Needed: 300 a year of the cross beam on which a dispenser's head travels 300 mm sideways.

Datum: mid-length, on the rail seat; x right, y up, z forward.
- Two 12 mm rails, 400 long, at y ±27.
- Columns: inner faces at x ±230. Their pockets are 30 deep, 100 high, and run from z 21 to −83. M4 screws enter each end at z 11, −19, −43, −78, 44.7 above and below the middle at z 11 and −43, and 44 at the other two.
- Stepper: 57 square, 56 long, plug at its rear, 47.14 screw square, 38.1 pilot. It stands behind the seat at x 229, with 3 mm of belt adjustment, and must come out with the columns in place. Two 11 mm holes in the right column's front let a key reach its outer screws.
- Belt idler at x −224, on an M5 screw.
- Carriage: 96 long, 80.6 wide between the beam's front lips, with arms that pass before them from z 22. Two M6 stop posts at x ±207, y 35 catch it 3 mm beyond its travel.
- Home sensor: two M3 screws at x −242, y −15.5 and −22.5. Its socket passes through the seat at x −232, y −19, in a 12 mm hole.
- Column caps: M3 screws into the beam's top at x ±244, z 11 and −72.
- Cables rise from both columns, at x ±246, z −63. Those for the vertical axis are plugged together inside, near the left end, at a socket on two M3 screws at x −204 and −176, y 10. They leave through the top at x −226, z −49, into a drag chain, whose end is held by M3 screws at x −203, z −44 and −60.
- Load: 80 N at mid-span, hanging in front, with the needles at z 155. Sag below 0.05 mm.

The motor needs a room behind the rails, and the overhanging load twists the beam. A closed box answers both, and as a constant section it suits extrusion. The chamber is 80 x 73 mm, which leaves 17 mm behind the motor for its plug.

Top and bottom walls are 10 mm thick so that they take the M4 end threads. They give a second moment of about 4 x 10⁶ mm⁴, so 80 N sags the beam 80 x 460³ / (48 x 69,000 x 4 x 10⁶) = 0.0006 mm. Twist counts for more. With all 80 N at the needles, 196 mm before the box's middle, and a torsion constant of about 3.5 x 10⁶ mm⁴, the beam turns 80 x 196 / 2 x 230 / (26,000 x 3.5 x 10⁶) = 0.00002 rad, which lowers the needles 0.004 mm. Together that is still far below 0.05 mm. The depth of 102.4 mm leaves 0.8 mm each side in the pockets.

The rail seat is a 5 mm wall with a 1 mm shoulder on each side to set the rails against. It is milled in one set-up with the motor's slots and the idler's hole.

At x 229 the motor sits partly inside the column. Its pilot slot therefore runs 39 mm further inward, so that the motor can slide in line with a 64 x 62 mm rear window and come out there. A second window on the left gives access to the plugs.

The part in CadQuery (millimetres):

```python
"""Beam."""

import cadquery as cq

BOTH = (-1, 1)
PITCH = {3: 0.5, 4: 0.7, 5: 0.8, 6: 1}
TAP_DRILL = {3: 2.5, 4: 3.3, 5: 4.2, 6: 5}
CLEARANCE = {3: 3.4, 4: 4.5, 5: 5.5, 6: 6.6}
BASE_W = 460
COLUMN_W, COLUMN_D, COLUMN_Y = 35, 112, 510
COLUMN_OUTER = 5
COLUMN_WALL = 4
COLUMN_CAP_X = 244
COLUMN_CAP_Y = (468, 551)
BEAM_H = 100
BEAM_WALL, BEAM_PLAY, BEAM_CHANNEL = 10, 0.8, 41.3
HATCH_X = 190
HATCH_WINDOW = (64, 62)
HATCH_SCREWS = (60, 74)
HATCH_CORNER = 6
BEAM_L = BASE_W + 2 * (COLUMN_W - COLUMN_OUTER)
BEAM_PORTS = ((468, 44.7), (498, 44), (522, 44.7), (557, 44))  # the machine's y, which runs rearward and is 479 at the rail seat, and height from the beam's middle
BEAM_RISER, BEAM_RISER_D, BEAM_OUTLET, BEAM_OUTLET_SIZE = (246, 542), 20, (-226, 528), (26, 18)
JUNCTION_Y = 10
JUNCTION_SCREWS = 28
STROKE = 300
AXIS_WALL, SHOULDER_H, SEAT_W = 5, 1, 66
X_SEAT_Y = 479
RAIL_W = 12
RAIL_PITCH = 25
RAIL_Y = (SEAT_W - RAIL_W) / 2
RAIL_L = 400
CARRIAGE_L = 96
MOTOR_X = 229
IDLER_X = -224
MOTOR_SCREWS = 47.14
PILOT_SLOT, TENSION = 38.3, 3
HOME_END = -1
SENSOR_X = -229
SENSOR_Y = 19
SENSOR_SCREWS = (13, 3.5)
SENSOR_LEAD = 3
SENSOR_WAY = 12
OVERRUN = 3
POST_Y = 35
POST_SEAT = 11
SLEEVE_D = 12
CHAIN_Y = 531
CHAIN_SCREW_Y = 8
FIXED_END_SCREW_X = -203


def grid(x_pitch, y_pitch, x=0, y=0):
    """The four corners of a hole pattern."""
    return [(x + i * x_pitch / 2, y + j * y_pitch / 2) for i in BOTH for j in BOTH]


def mirrored(half):
    """The corners of a symmetric outline, from those of its right half."""
    return [*half, *[(-x, y) for x, y in reversed(half)]]


def drilled(body, plane, points, d, depth):
    """Holes from the face that lies in plane."""
    return body.cut(cq.Workplane(plane).pushPoints(points).circle(d / 2).extrude(-depth))


def tapped(body, plane, points, m, depth, blind=True):
    body = drilled(body, plane, points, m, depth)
    if blind:
        body = drilled(body, plane, points, TAP_DRILL[m], depth + 2.5 * PITCH[m])
    return body


def slotted(body, plane, points, length, width, depth):
    return body.cut(cq.Workplane(plane).pushPoints(points).slot2D(length, width).extrude(-depth))


def groove(x, y, width=1.6, depth=0.6):
    """Corners of a decorative V in a profile's face."""
    return [(x, y - width / 2), (x - depth, y), (x, y + width / 2)]


def rail_holes(length):
    count = round((length - 5) / RAIL_PITCH)
    return [RAIL_PITCH * (k - (count - 1) / 2) for k in range(count)]


def rail_screws():
    """Every second hole of each rail, counted from its ends."""
    holes = [x for x in rail_holes(RAIL_L) if x < 0][::2]
    return [(i * x, j * RAIL_Y) for x in holes for i in BOTH for j in BOTH]


def sensor_screws():
    return [(SENSOR_X + HOME_END * SENSOR_SCREWS[0], HOME_END * SENSOR_Y + s * SENSOR_SCREWS[1]) for s in BOTH]


def post_seats():
    """Where the stop posts that the carriage's ends meet are screwed in."""
    beyond = STROKE / 2 + OVERRUN + SLEEVE_D / 2
    return [(s * (CARRIAGE_L / 2 + beyond), POST_Y) for s in BOTH]


def pilot_slot():
    """Its middle and length; it runs on to the hatch, through which the motor comes out."""
    inward = MOTOR_X - HATCH_X
    return (MOTOR_X - inward / 2, 0), PILOT_SLOT + TENSION + inward


def drive_seats(body):
    """Holes in a body's floor for rails, motor, idler, sensor and stop posts."""
    middle, length = pilot_slot()
    sensor_lead = (SENSOR_X + HOME_END * SENSOR_LEAD, HOME_END * SENSOR_Y)
    shoulder = cq.Plane(origin=(0, 0, SHOULDER_H), xDir=(1, 0, 0), normal=(0, 0, 1))
    body = tapped(body, FLOOR, rail_screws() + sensor_screws(), 3, AXIS_WALL, blind=False)
    body = drilled(body, shoulder, post_seats(), POST_SEAT, SHOULDER_H)
    body = tapped(body, FLOOR, post_seats(), 6, AXIS_WALL, blind=False)
    body = tapped(body, FLOOR, [(IDLER_X, 0)], 5, AXIS_WALL, blind=False)
    body = drilled(body, FLOOR, [sensor_lead], SENSOR_WAY, AXIS_WALL)
    body = slotted(body, FLOOR, grid(MOTOR_SCREWS, MOTOR_SCREWS, MOTOR_X), CLEARANCE[4] + TENSION, CLEARANCE[4], AXIS_WALL)
    return slotted(body, FLOOR, [middle], length, PILOT_SLOT, AXIS_WALL)


BEAM_FRONT, BEAM_REAR = (X_SEAT_Y - COLUMN_Y + s * (COLUMN_D / 2 - COLUMN_WALL - BEAM_PLAY) for s in (1, -1))
BEAM_REAR_WALL = AXIS_WALL - BEAM_PLAY

# Faces that holes start from; on BACK, local y is the machine's y
FLOOR = cq.Plane(origin=(0, 0, 0), xDir=(1, 0, 0), normal=(0, 0, 1))
BACK = cq.Plane(origin=(0, BEAM_H / 2, X_SEAT_Y), xDir=(1, 0, 0), normal=(0, 1, 0))
FRONT = cq.Plane(origin=(0, -BEAM_H / 2, 0), xDir=(1, 0, 0), normal=(0, -1, 0))
DOWN = cq.Plane(origin=(0, 0, BEAM_REAR), xDir=(1, 0, 0), normal=(0, 0, -1))


def is_rounded(edge):
    """All long edges but those of the grooves and the rail seat."""
    c = edge.Center()
    return abs(c.y) > SEAT_W / 2 + 0.5 and (c.z > SHOULDER_H / 2 or c.z < BEAM_REAR + 1)


def beam_profile():
    half = BEAM_H / 2
    lines = [c for y in (534, 514, 494) for c in groove(half, X_SEAT_Y - y)]
    lip = [(half, BEAM_FRONT), (half - 5, BEAM_FRONT), (BEAM_CHANNEL, BEAM_FRONT - 5), (BEAM_CHANNEL, SHOULDER_H)]
    rail_seat = [(SEAT_W / 2, SHOULDER_H), (SEAT_W / 2, 0)]  # with the shoulder that the rail is set against
    body = (
        cq.Workplane("YZ", origin=(-BEAM_L / 2, 0, 0))
        .polyline(mirrored([(half, BEAM_REAR), *lines, *lip, *rail_seat]))
        .close()
        .extrude(BEAM_L)
        .edges("|X")
        .filter(is_rounded)
        .fillet(0.5)
    )
    # for the motor and the cables
    bottom, top = BEAM_REAR + BEAM_REAR_WALL, -AXIS_WALL
    chamber = (
        cq.Workplane("YZ", origin=(-BEAM_L / 2, 0, (bottom + top) / 2))
        .rect(BEAM_H - 2 * BEAM_WALL, top - bottom)
        .extrude(BEAM_L)
        .edges("|X")
        .fillet(2)
    )
    return body.cut(chamber)


CHAIN_SCREWS = [(FIXED_END_SCREW_X, CHAIN_Y + s * CHAIN_SCREW_Y) for s in BOTH]
HATCH_MIDDLES = [(s * HATCH_X, 0) for s in BOTH]
JUNCTION_HOLES = [(s * JUNCTION_SCREWS / 2 - HATCH_X, JUNCTION_Y) for s in BOTH]


def make_beam():
    beam = drive_seats(beam_profile())
    for s in BOTH:
        end = cq.Plane(origin=(s * BEAM_L / 2, 0, X_SEAT_Y), xDir=(0, 0, -1), normal=(s, 0, 0))
        beam = tapped(beam, end, [(y, k * v) for y, v in BEAM_PORTS for k in BOTH], 4, 8.5)
    beam = tapped(beam, BACK, [(s * COLUMN_CAP_X, y) for y in COLUMN_CAP_Y for s in BOTH], 3, 6)
    beam = tapped(beam, BACK, CHAIN_SCREWS, 3, 6.5)
    beam = drilled(beam, FRONT, [(s * BEAM_RISER[0], X_SEAT_Y - BEAM_RISER[1]) for s in BOTH], BEAM_RISER_D, BEAM_WALL)
    beam = slotted(beam, BACK, [BEAM_OUTLET], *BEAM_OUTLET_SIZE, BEAM_WALL)
    windows = (
        cq.Workplane(DOWN)
        .pushPoints(HATCH_MIDDLES)
        .rect(*HATCH_WINDOW)
        .extrude(-BEAM_REAR_WALL)
        .edges("|Z")
        .fillet(HATCH_CORNER)
    )
    beam = beam.cut(windows)
    beam = tapped(beam, DOWN, [p for middle in HATCH_MIDDLES for p in grid(*HATCH_SCREWS, *middle)], 3, BEAM_REAR_WALL, blind=False)
    return tapped(beam, FLOOR, JUNCTION_HOLES, 3, AXIS_WALL, blind=False)


result = make_beam()
```
